We need the housing that carries a wheel's steering stem through the side girder of a container carrier. Take its lower mouth as datum.

- The girder is a welded box 870 high, its webs 400 apart inside. Its underside lies 260 above datum at the end wheels and 160 at the inner ones; one design should serve both.
- Two bush housings, 260 outside and 120 long, sit in rings that will be cut to suit your bore. Their outer faces lie at 105 and 1,280. Both need grease from outside, at 120 and 1,265, through M8 x 1 nipples.
- A rubber spring's steel plate, 382 across, presses up on the lower mouth with up to 192 kN.
- Braking puts 33 kN on the tyre at the ground, 2.15 m under the girder.

It works outdoors in salt air. 1,200 a year.

The part is a straight, round passage that both webs must reach, so a tube is the natural stock. I take S355 tube of 400 mm outside, which touches both webs for welding, and saw it to 1,280, up to the outer face of the upper housing. That is no stock size, and the nearest, 406.4, would not go between the webs; so the tube is ordered to size, which some 230 t a year will bear: rolled and seam-welded from 16 mm plate, with the seam dressed flush inside and out, so that the rings go in and the webs lie close. Apart from two tapped holes it needs no other work, and the same length serves both wheel positions.

The wall is 16 mm. Braking presses the lower housing with 33 kN x 3.11 m / 1.055 m = 97 kN, 95 mm under the girder at the end wheels; over a section modulus of 1.78 million mm³ that is only about 5 MPa. At the inner wheels the upper housing stands further out, its middle 190 mm above the girder, and takes 33 kN x 2.155 m / 1.055 m = 67 kN, which makes about 7 MPa. The spring's seat decides instead: the wall sets the bore at 368, so the 382 plate laps the mouth by 7 mm all round. On that ring 192 kN makes about 23 MPa.

Two M8 x 1 holes, at 120 and 1,265, take the nipples. They lie in one line on one side, so both are greased from the same side of the machine.

The part in FreeCAD (millimetres):

```python
"""Sleeve."""

import FreeCAD as App
import Part
from FreeCAD import Vector

NIPPLE = 8
SLEEVE_D, SLEEVE_T, SLEEVE_L, RING_T = 400, 16, 1280, 30
BUSH_RECESS = 105
GREASE_Z = RING_T / 2


def make_sleeve():
    outside = Part.makeCylinder(SLEEVE_D / 2, SLEEVE_L)
    inside = Part.makeCylinder(SLEEVE_D / 2 - SLEEVE_T, SLEEVE_L)
    part = outside.cut(inside)
    for z in (BUSH_RECESS + GREASE_Z, SLEEVE_L - GREASE_Z):
        part = part.cut(Part.makeCylinder(NIPPLE / 2, SLEEVE_D, Vector(0, 0, z), Vector(1, 0, 0)))  # M8 x 1
    return part


result = make_sleeve()
Part.show(result)
```
